A generator set is lifted by two posts. Each is bolted to the top flange of a channel along the skid's edge, and that flange must not be pulled open.

- The channel is S235, 6 mm thick, 165 mm high and 95 mm wide outside. Its inside bend radius is 8 mm, and it opens toward the skid's middle.
- Each post has two M12 bolts in the flange, 74 mm from the outer face of the channel's web. Each pulls up with 13 kN.
- A brace stands inside the channel, its mid-plane 30 mm beyond each bolt. The nuts under the flange are 33 mm across.
- It lives outdoors, in rain and road dirt.
- Four braces a set, 200 sets a year: 800.

The bolt pulls 60 mm from the start of the channel's bend. Even if 200 mm of flange shared the load, it would bend to 13,000 × 60 / (200 × 6² / 6) = 650 MPa, far over the 235 MPa of S235. So a plate ties the top flange to the web and the lower flange.

It is laser-cut from 6 mm S235, like the channel, and welded in. Paint keeps the rain off it, as on the rest of the skid. A flat outline needs no tool at 800 a year.

- **Height, 153 mm:** it fills the channel between its flanges.
- **Reach, 85 mm:** it passes the bolt's line and stops 4 mm short of the flange's edge, which leaves a ledge for the weld.
- **Corners cut 10 × 10 mm:** they clear the 8 mm bends, so the plate seats on flat metal.

Where it meets the flange it is 75 mm wide. If it took the whole pull alone, it would see 29 MPa of tension and 47 MPa of bending, 76 MPa together.

The model, in build123d:

```python
"""Rail gusset. x runs from the inner face of the channel's web, 6 mm in from its outer face; y runs up from the lower flange; z = 0 is the mid-plane."""

import math
from build123d import *

HALF = 750
BASE = 440
ADD = Mode.ADD


def corner_arc(a, b, c, radius):
    """Start, crown and end of the arc that rounds the corner b."""
    u, v = (b - a).normalized(), (c - b).normalized()
    half = math.radians(u.get_angle(v)) / 2
    back = radius * math.tan(half)
    return b - u * back, b + (v - u).normalized() * radius * (1 / math.cos(half) - 1), b + v * back


def rounded_face(outline, plane):
    """A face inside the corners (u, v) of a plane; a third number rounds that corner."""
    points = [plane.from_local_coords(tuple(p[:2])) for p in outline]
    corners = [corner_arc(points[k - 1], points[k], points[(k + 1) % len(points)], *p[2:]) if p[2:] else [points[k]] for k, p in enumerate(outline)]
    edges = []
    for this, following in zip(corners, corners[1:] + corners[:1]):
        edges += [*([Edge.make_three_point_arc(*this)] if this[1:] else []), Edge.make_line(this[-1], following[0])]
    return Face(Wire(edges))


def prism(outline, z0, z1, mode=ADD, plane=Plane.XY):
    add(Solid.extrude(rounded_face(outline, plane.offset(z0)), plane.z_dir * (z1 - z0)), mode=mode)


WEB_Y = 655
RAIL_T = 6
BAND_Z = 275  # underside of the channel
SNIPE = 10


def channel_gusset(high, free_edge):
    """Its corners are sniped to clear the channel's bends."""
    with BuildPart() as p:
        prism([(0, SNIPE), (SNIPE, 0), *free_edge, (SNIPE, high), (0, high - SNIPE)], -RAIL_T / 2, RAIL_T / 2)
    return p.part


high, reach = BASE - BAND_Z - 2 * RAIL_T, HALF - WEB_Y - 10

result = channel_gusset(high, [(reach, 0), (reach, high)])
```
